A wire lies in the 3.1 mm bore of a brass terminal block, and this M3 part must press it onto the bore's floor at 0.8 Nm, about 2.6 kN, without cutting strands or letting them slip past. Measured from the block's top, the thread runs 3.2 mm down to the bore and the bore's floor lies at 6.3 mm; above the block the part works in a plastic turret at least 4.9 mm wide, whose rim stands 6.85 mm up in the outer row and 5.15 mm in the inner. It must stay below the rim with the outer bore fully open, and with a 1.7 mm lead clamped in the inner one; a flat screwdriver turns it, and 200,000 are needed a year.

200,000 small screws a year call for cold heading and thread rolling. The load calls for strength: 2,600 N on the M3 stress area of 5.03 mm² is about 520 MPa. Steel 23MnB4 hardened to class 10.9, with a yield of 940 MPa, covers that; zinc protects it.

The end is a ball of 1.5 mm radius. It nearly fills the 3.1 mm bore, so strands cannot slip past, and it has no edge to cut them.

The shank is 7 mm long. When the tip is 0.05 mm off the bore's floor, the head is still 0.75 mm above the block, so it never takes the clamping force.

The head is 4.6 mm across and 2 mm high, with a slot 0.8 mm wide and 1 mm deep. With the bore fully open its top stands 5.8 mm above the block, below the outer rim. On a 1.7 mm lead it stands at about 4.4 mm, below the inner one.

Nothing makes the screw captive: about 6 mm of lift frees it.

The model, in build123d:

```python
"""Clamp screw. Its ball end fills the block's bore, so that no strand slips past, and has no edge that cuts.

z = 0 is the underside of the head, and z runs up towards the slot. With the tip 0.05 mm off the bore's floor,
z = 0 lies 0.75 mm above the block's top.
"""

from build123d import *

SCREW_D = 3
SCREW_L = 7
HEAD_D, HEAD_H, SLOT_W, SLOT_DEPTH = 4.6, 2, 0.8, 1
UP = (Align.CENTER, Align.CENTER, Align.MIN)

r = SCREW_D / 2
with BuildPart() as screw:
    with BuildSketch(Plane.XZ) as profile:
        with BuildLine():
            Polyline((r, r - SCREW_L), (r, 0), (HEAD_D / 2, 0), (HEAD_D / 2, HEAD_H), (0, HEAD_H), (0, -SCREW_L))
            CenterArc((0, r - SCREW_L), r, -90, 90)
        make_face()
        fillet(profile.vertices().group_by(Axis.X)[-1], 0.3)
    revolve(axis=Axis.Z)
    with Locations((0, 0, HEAD_H - SLOT_DEPTH)):
        Box(HEAD_D + 1, SLOT_W, HEAD_H, align=UP, mode=Mode.SUBTRACT)

result = screw.part
```
